Several times a day an operator lifts this lid to change a mower's battery, in sun and rain. Measured from the hinge axis (y rearward) and from the ledge that it closes on (z up), the axis lies at z = 44 between two fixed lugs 175 mm apart that take 3 mm pins; the cover's edge slants at 45° from (5, 39) down to the ledge at (44, 0), and its sides and rear end lie at x = ±134 and y = 209. Its rear corners are bevelled 30 mm across by 42 mm along, and beside the slanted edge its shoulders rise from x = ±134, z = 13 to x = ±105, z = 39. A 10 × 3 mm magnet is flush with the ledge at y = 195, the battery's strap rises to z = 34 at y = 124, and the open lid should rest on a dome 150 mm across, centred at y = −106 with its top at z = 80. Yearly need: 1,000.

The lid must clear the strap, follow the cover's edges and stay put both open and shut. ASA suits the sunlight, and moulding forms lid and hinge together.

Walls are 3 mm. The top stands at z = 42, which leaves about 5 mm over the strap. A 1.5 mm gap along the ledge and the slanted edge keeps the lid from binding.

The hinge is a 9 mm barrel in one piece with the lid. Its pins enter from the ends, and a slot underneath lets a worn pin be punched out. The lid swings 157° and lies past centre on the dome, so it does not fall on the operator's hands.

A post holds a second magnet against the one in the ledge, so there is no catch to break. A lip 60 mm wide at the rear takes the fingers, and each shoulder has two shallow flutes for grip. Two slides form the pin holes.

The part in FreeCAD (millimetres):

```python
"""Hatch, in the mower's coordinates: the brief's y = 0 (hinge axis) is y = -122 here, and its z = 0 (ledge) is z = 335."""

import math
import FreeCAD as App
import Part
from FreeCAD import Vector

WALL = 3  # moulded walls
DRAFT = 1.5
SIDES = (1, -1)  # left, right
SEAM = 212  # foot of the cover, from which its sides lean inward
CORE_HALF = 137
CORE_FRONT = -463
CORE_REAR = 90
CORE_TOP = 374
CORE_DRAFT = 1.5
CORE_FRONT_CORNER, CORE_REAR_CORNER = (19, 27), (32, 44)  # bevels of the plan, across and along
HATCH_SHOULDER = ((134, 349), (105, 376), -90, 0.08)
LEDGE, HATCH_FRONT = 335, -117  # the hatch's seam runs down at 45 degrees to the ledge
HATCH_TOP, HATCH_GAP, HATCH_TAIL = 377, 1.5, [(10, 377), (90, 368)]
FLUTES, FLUTE_X, FLUTE_W, FLUTE_DEEP = (-8, 20), (116, 129), 14, 0.6  # finger grips across the hatch's shoulders
HINGE_Y = -122
HINGE_Z = 379
HINGE_D = 9
HINGE_HALF = 87
HINGE_LUG = 12
CATCH, HATCH_LIP = (0, 73), (30, 7)  # magnets that keep the hatch shut, and half width and reach of its finger lip


def lean(height, angle=DRAFT):
    return height * math.tan(math.radians(angle))


def outline(corners, height, inset=0):
    """A closed wire through anticlockwise or clockwise corners (x, y, radius), moved inward by inset."""
    points = [Vector(c[0], c[1], height) for c in corners]
    turn = math.copysign(1, sum(a.cross(b).z for a, b in zip(points, points[1:] + points[:1])))
    marks = []
    for k, corner in enumerate(corners):
        a = (points[k] - points[k - 1]).normalize()
        b = (points[(k + 1) % len(points)] - points[k]).normalize()
        bend = math.atan2(a.cross(b).z, a.dot(b))
        halfway = Vector(-(a + b).y, (a + b).x, 0).normalize()
        tip = points[k] + halfway * (turn * inset / math.cos(bend / 2))
        radius = max(corner[2] - inset * turn * math.copysign(1, bend), 0.6) if corner[2] else 0
        run = radius * abs(math.tan(bend / 2))
        middle = tip + halfway * math.copysign(radius / math.cos(bend / 2) - radius, bend)
        marks.append((tip - a * run, middle, tip + b * run))
    edges = []
    for (start, middle, end), (onward, *_) in zip(marks, marks[1:] + marks[:1]):
        if (end - start).Length > 1e-6:
            edges.append(Part.Arc(start, middle, end).toShape())
        if (onward - end).Length > 1e-6:
            edges.append(Part.LineSegment(end, onward).toShape())
    return Part.Wire(edges)


def oblong(u0, u1, v0, v1, radius=0):
    return [(u0, v0, radius), (u1, v0, radius), (u1, v1, radius), (u0, v1, radius)]


def stack(corners, levels):
    """A solid ruled through one outline at several (height, inset)."""
    return Part.makeLoft([outline(corners, height, inset) for height, inset in levels], True, True)


def drafted(corners, start, end, angle=DRAFT):
    """The outline drawn from start to end, narrowing by the draft."""
    return stack(corners, [(start, 0), (end, lean(abs(end - start), angle))])


def facet(a, b, c, inset=0):
    """A large block outside the plane through three points that run anticlockwise seen from outside, moved inward."""
    a, b, c = Vector(*a), Vector(*b), Vector(*c)
    normal = (b - a).cross(c - a).normalize()
    block = Part.makeBox(2000, 2000, 2000, Vector(-1000, -1000, 0))
    block.Placement = App.Placement(a - normal * inset, App.Rotation(Vector(0, 0, 1), normal))
    return block


def slope(front, rear, inset=0):
    """The block above the plane across the mower through two (y, z)."""
    return facet((0, *front), (1, *front), (0, *rear), inset)


ACROSS = App.Rotation(Vector(1, 1, 1), 120)  # turns x, y, z to y, z, x


def core_plan():
    (fx, fy), (rx, ry) = CORE_FRONT_CORNER, CORE_REAR_CORNER
    left = [(CORE_HALF - fx, CORE_FRONT), (CORE_HALF, CORE_FRONT + fy), (CORE_HALF, CORE_REAR - ry), (CORE_HALF - rx, CORE_REAR)]
    return [(x, y, 12) for x, y in left + [(-x, y) for x, y in left[::-1]]]


def shoulders(bevel, inset=0):
    foot, top, y, rise = bevel
    points = [(foot[0], y, foot[1]), (foot[0], y + 1, foot[1] + rise), (top[0], y, top[1])]
    return [facet(*points, inset), facet(*[(-x, y, z) for x, y, z in points[::-1]], inset)]


def hatch_body(inset=0):
    body = stack(core_plan(), [(z, inset + lean(z - SEAM, CORE_DRAFT)) for z in (LEDGE + HATCH_GAP - inset, HATCH_TOP - inset)])
    for block in [*shoulders(HATCH_SHOULDER, inset), slope(*HATCH_TAIL, inset)]:
        body = body.cut(block)
    return body.common(slope((HATCH_FRONT, CORE_TOP), (HATCH_FRONT + 10, CORE_TOP - 10), inset - HATCH_GAP))


HATCH_FOOT = LEDGE + HATCH_GAP
HATCH_REAR = CORE_REAR - lean(HATCH_FOOT - SEAM, CORE_DRAFT)


def hatch_pin_holes():
    return [Part.makeCone(3.3 / 2, 3.3 / 2 - lean(11, 0.3), 11, Vector(s * HINGE_HALF, HINGE_Y, HINGE_Z), Vector(-s, 0, 0)) for s in SIDES]


hatch = hatch_body().cut(hatch_body(WALL))

flute_floor = hatch_body(FLUTE_DEEP)
flutes = [drafted(oblong(s * FLUTE_X[0], s * FLUTE_X[1], y - FLUTE_W / 2, y + FLUTE_W / 2, 3), 355, 380, angle=-3) for y in FLUTES for s in SIDES]
for flute in flutes:
    hatch = hatch.cut(flute.cut(flute_floor))

for x in (HINGE_HALF, -HINGE_HALF - HINGE_LUG - 1):
    hatch = hatch.cut(Part.makeBox(HINGE_LUG + 1, 12, 385 - (CORE_TOP - 5), Vector(x, HINGE_Y - 5, CORE_TOP - 5)))

rod = Part.makeCylinder(HINGE_D / 2, 2 * HINGE_HALF)
rod.Placement = App.Placement(Vector(-HINGE_HALF, HINGE_Y, HINGE_Z), ACROSS)
web = [(HINGE_Y, CORE_TOP + 0.7), (HINGE_Y + 10, CORE_TOP + 0.7), (HINGE_Y + 10, HATCH_TOP), (HINGE_Y + HINGE_D / 2 + 0.2, HATCH_TOP), (HINGE_Y + HINGE_D / 2 - 0.05, HINGE_Z + 0.5), (HINGE_Y, HINGE_Z)]
web = Part.Face(Part.makePolygon([Vector(-HINGE_HALF, y, z) for y, z in web + web[:1]])).extrude(Vector(2 * HINGE_HALF, 0, 0))
hatch = hatch.fuse([rod, web]).removeSplitter()

slot = drafted(oblong(10 - HINGE_HALF, HINGE_HALF - 10, HINGE_Y - 2, HINGE_Y + 2), CORE_TOP, HINGE_Z + 2)
hatch = hatch.cut([*hatch_pin_holes(), slot])  # the pins are punched out into this slot

lip = drafted(oblong(-HATCH_LIP[0], HATCH_LIP[0], HATCH_REAR - 2, HATCH_REAR + HATCH_LIP[1], 3), HATCH_FOOT, HATCH_FOOT + 2.5)
hatch = hatch.fuse(lip)

post = Part.makeCone(15.5 / 2, 15.5 / 2 - lean(380 - LEDGE, 1), 380 - LEDGE, Vector(*CATCH, 380), Vector(0, 0, -1))
hatch = hatch.fuse(post.common(hatch_body(WALL / 2))).removeSplitter()  # post of the catch
hatch = hatch.cut(Part.makeCylinder(5.05, 3, Vector(*CATCH, LEDGE)))
hatch = hatch.cut(Part.makeCone(4.5, 4.1, 366 - (LEDGE + 3), Vector(*CATCH, LEDGE + 3)))

result = hatch.removeSplitter()
Part.show(result)
```
